Close the open end of a small pump's housing. The pump, 30 mm long, fills its pocket from end to end, so this piece also keeps it from sliding out.

The end face is flat and 24 mm wide. From the pocket's mid-height, its main body reaches 10.5 mm up and down. The pocket is 14.5 mm high and 12.5 mm wide, its middle 3.5 mm to one side of the face's centre. Two M3 threads lie 7.5 mm to the other side, 4.5 mm above and below mid-height. An 8 mm slot for tubes also runs out at this end, through the edge nearest the pocket.

The load is only the pump's 11 g and its tubes' tug. Gel may drip on it. The crew takes it off to change a pump. Thirty a year.

With almost no load, this can be a flat piece. I rout it from 3 mm phenolic laminate, which is light, stands gel and needs no coating. At 30 a year it can come from offcuts.

It is 24 mm wide, flush with the housing, and 26 mm high. That overlaps the main body by 2.5 mm above and below. It covers the whole pocket and the end of the tube slot, so neither the pump nor a tube can slip out.

Both screws sit on one side, because the pocket takes up the other. Their holes are 3.3 mm for M3. At 3 mm thick the free side is stiff enough to hold an 11 g pump. The corners have a 3 mm radius, so that they do not catch leads.

The model, in build123d:

```python
"""Pump cover."""

from build123d import *

PLATE = 3
CLEAR = {2: 2.3, 2.2: 2.5, 3: 3.3, 4: 4.3}
PUMP_BOX = (30, 21, 24)
PUMP_SCREW = (4.5, 7.5)

with BuildPart() as cover:
    with BuildSketch():
        RectangleRounded(PUMP_BOX[2], PUMP_BOX[1] + 5, 3)
        with Locations(*[(-PUMP_SCREW[1], s * PUMP_SCREW[0]) for s in (-1, 1)]):
            Circle(CLEAR[3] / 2, mode=Mode.SUBTRACT)
    extrude(amount=PLATE)

result = cover.part
```
